An operator trims the gas to a burner by hand with a small needle valve. This is the part that turns, shuts and throttles.

- Datum: the control panel's face, with distances positive towards the operator.
- Seat: the sharp edge of a 4 mm hole at -28, in a 316L body.
- The body is threaded M8 × 0.75 from -5 to +12, with a 7.3 mm bore behind the thread.
- At +12 a fixed washer with a 6.4 mm hole holds in the packing, which seals on a 6 mm shaft. The gland ends at +29.
- The knob has a 6.1 mm bore from +38 to +50, and an M4 set screw at +43.
- From shut to open in five to eight turns, with at least 9 mm² open. It must not unscrew right out.
- Finger torque, 0.2 N·m. Natural gas at 2 kPa.
- 200 a year.

Fine control asks for a slim cone and a fine thread. The cone widens from 1.5 to 5 mm over 7 mm, about 28° in all, and meets the 4 mm seat part of the way up.

The thread's shoulder stands 4.5 mm short of the washer when the valve is shut. At 0.75 mm a turn that is six turns, and then the 8 mm thread meets the 6.4 mm hole: the washer is the stop, and the stem can't come out. At full lift the needle is 1.75 mm thick in the seat's plane, which leaves about 10 mm² open. All 10.5 mm of thread stays engaged throughout.

In front of the thread a plain 6 mm shank runs through the packing to the knob. A flat, 0.5 mm deep, gives the set screw a face to press on, so it can't slip or raise a burr that sticks in the knob.

17-4PH is harder than the 316L body and less apt to gall in it. The stem is turned with a centre supporting its 83 mm length; only the flat is milled.

The model, in CadQuery:

```python
"""Needle stem."""

import cadquery as cq

STEM_THREAD = (8, 0.75)
LEAD_IN = 0.3
EDGE = 0.5
KNOB_FROM = 38
VALVE_SEAT = -28
SEAT_D = 4
STEM_D = 6
STEM_END = 50
STEM_FLAT = 2.5
STEM_TURNS = 6
STEM_NECK = -3
PACKING_FLOOR = 12


def turned(*profile):
    """A profile of (radius, z), revolved about z."""
    return cq.Workplane("XZ").polyline(profile).close().revolve(360, (0, 0), (0, 1))


shoulder, crest, r = PACKING_FLOOR - STEM_TURNS * STEM_THREAD[1], STEM_THREAD[0] / 2, STEM_D / 2
stem = turned(
    (0, VALVE_SEAT - 5),
    (SEAT_D / 2 - 1.25, VALVE_SEAT - 5),
    (SEAT_D / 2 + 0.5, VALVE_SEAT + 2),
    (SEAT_D / 2 + 0.5, STEM_NECK),
    (crest - EDGE, STEM_NECK),
    (crest, STEM_NECK + EDGE),
    (crest, shoulder - LEAD_IN),
    (crest - LEAD_IN, shoulder),
    (r, shoulder),
    (r, STEM_END - EDGE),
    (r - EDGE, STEM_END),
    (0, STEM_END),
)
flat = (
    cq.Workplane("XY", origin=(0, STEM_FLAT, KNOB_FROM + 1))
    .box(STEM_D, r, STEM_END - KNOB_FROM, centered=(True, False, False))
)

result = stem.cut(flat)
```
